- A flexible edge in front of a vacuum's brush roller: it narrows the air gap at the floor, yet lets crumbs and grit through.
- Datum: the front edge of the suction window, at the upper face of the sole plate.
- Window: 349 mm long. Sole: 2.5 thick, with a recess 1.2 deep and 9.2 wide ahead of the edge.
- Sole pegs: eight, 3 mm across, 46 apart, 6 from the edge. A flat flange covers the recess from 4.8 ahead of the edge onward; nearer the window the recess is open above.
- Hard floor lies about 8.4 below the datum.
- Airflow: 16 L/s, nearly all of it through here.
- It must fold over cables and sills. Dust and damp carpet.
- One per machine, 3,000 a year.

The lip has to bend thousands of times and spring back, so it is EPDM, compression moulded in one strip.

A foot 1.2 mm thick fills the sole's recess, and the flange traps its front 4.2 mm. The 4.8 mm next to the window are free above, and can lift a little as the blade folds. Its eight holes are 2.8 mm, slightly under the pegs, so the strip stays put while the sole is handled. No glue is needed, and a worn lip can be changed.

The blade is 1.5 mm thick and hangs 6 mm down, which leaves about 2.4 mm over a hard floor. That gap alone would push coarse dirt ahead. Six notches, 22 mm wide at the top and 26 at the bottom, therefore open the blade up to the sole's underside. Gap and notches together are about 1,340 mm², so the air still enters at more than 10 m/s.

CAD program (CadQuery, mm):

```python
"""Front lip."""

import cadquery as cq

THIN = 2.5
DRAFT = 1
SOLE_WINDOW = (349, 53)
FRONT_LIP = 6
LIP_BLADE = 1.5
LIP_FOOT = (9, 1.2)
LIP_PEGS = range(-161, 162, 46)
LIP_NOTCHES, LIP_NOTCH = range(-145, 146, 58), 22

LIP_PEG, LIP_PEG_AT = 3, 6  # its diameter, and its distance from the window
deep = FRONT_LIP
notches = LIP_NOTCHES

half, (reach, thick) = SOLE_WINDOW[0] / 2 - 0.3, LIP_FOOT

foot = cq.Workplane("XY", origin=(0, -LIP_BLADE, -thick)).box(
    2 * half, LIP_BLADE + reach, thick, centered=(True, False, False)
)
blade = (
    cq.Workplane("YX", origin=(0, -LIP_BLADE / 2, -thick))
    .rect(LIP_BLADE, 2 * half)
    .extrude(deep - thick, taper=DRAFT)
)
lip = foot.union(blade)

for x in notches:
    notch = (
        cq.Workplane("XZ", origin=(x, 1, 0))
        .polyline([
            (LIP_NOTCH / 2 + 2, -deep),
            (LIP_NOTCH / 2, -THIN),
            (-LIP_NOTCH / 2, -THIN),
            (-LIP_NOTCH / 2 - 2, -deep),
        ])
        .close()
        .extrude(4)
    )
    lip = lip.cut(notch)

result = (
    lip.faces(">Z")
    .workplane(origin=(0, 0, 0))
    .pushPoints([(x, LIP_PEG_AT) for x in LIP_PEGS])
    .hole(LIP_PEG - 0.2)
)
```
